Before a carriage reaches its buffer, a safety controller must know that it is in the slow zone. An inductive switch on the carriage reads a target fixed to the bridge.

- The target must be seen over the last 500 mm of travel, and still 20 mm beyond the switch's axis when the carriage stands on its buffer.
- Switch: 12 mm face, 4 mm sensing distance, passing 8 mm in front of the bridge's steel land.
- Land: flat, 28 mm wide between two raised strips, with M4 threads on its middle line at ±80 and ±240 mm from the target's middle.
- Nothing may stand up toward the switch, which passes at up to 2 m/s.
- Dust and damp. Two per machine, 24 a year.

An inductive switch needs metal, and steel gives it its full range, so this is a length of S235 flat bar, zinc plated against the damp.

The length is the zone plus the overlap: 500 + 20 = 520 mm. The thickness of 5 mm brings the surface to 3 mm from the switch, inside its 4 mm, while the bare land at 8 mm stays out of range. The width of 18 mm covers the 12 mm face with 3 mm to spare on each side and fits between the raised strips.

Four countersunk M4 screws keep the surface flush. Their heads take 2.2 mm of the thickness and leave 2.8 mm of steel under them. The bar is sawn, drilled and countersunk in a jig, deburred so that it lies flat and nothing stands up, and then plated.

The model, in CadQuery:

```python
"""Bridge cam."""

import cadquery as cq

CLEAR = {4: 4.5, 5: 5.5, 6: 6.6, 8: 9, 10: 11, 12: 13.5, 16: 17.5, 20: 22}  # ISO 273, medium
SUNK_HEAD = 2.24  # ISO 10642: head diameter over thread diameter
Y_CAM = (520, 18, 5)
Y_CAM_SCREWS = (-240, -80, 80, 240)


def countersunk(face, points, d):
    """Through holes for ISO 10642 screws."""
    return face.pushPoints(points).cskHole(CLEAR[d], SUNK_HEAD * d, 90)


size = Y_CAM
screws = Y_CAM_SCREWS
d = 4

bar = cq.Workplane("XY").box(*size, centered=(True, True, False))
bar = countersunk(bar.faces(">Z").workplane(), [(x, 0) for x in screws], d)

result = bar
```
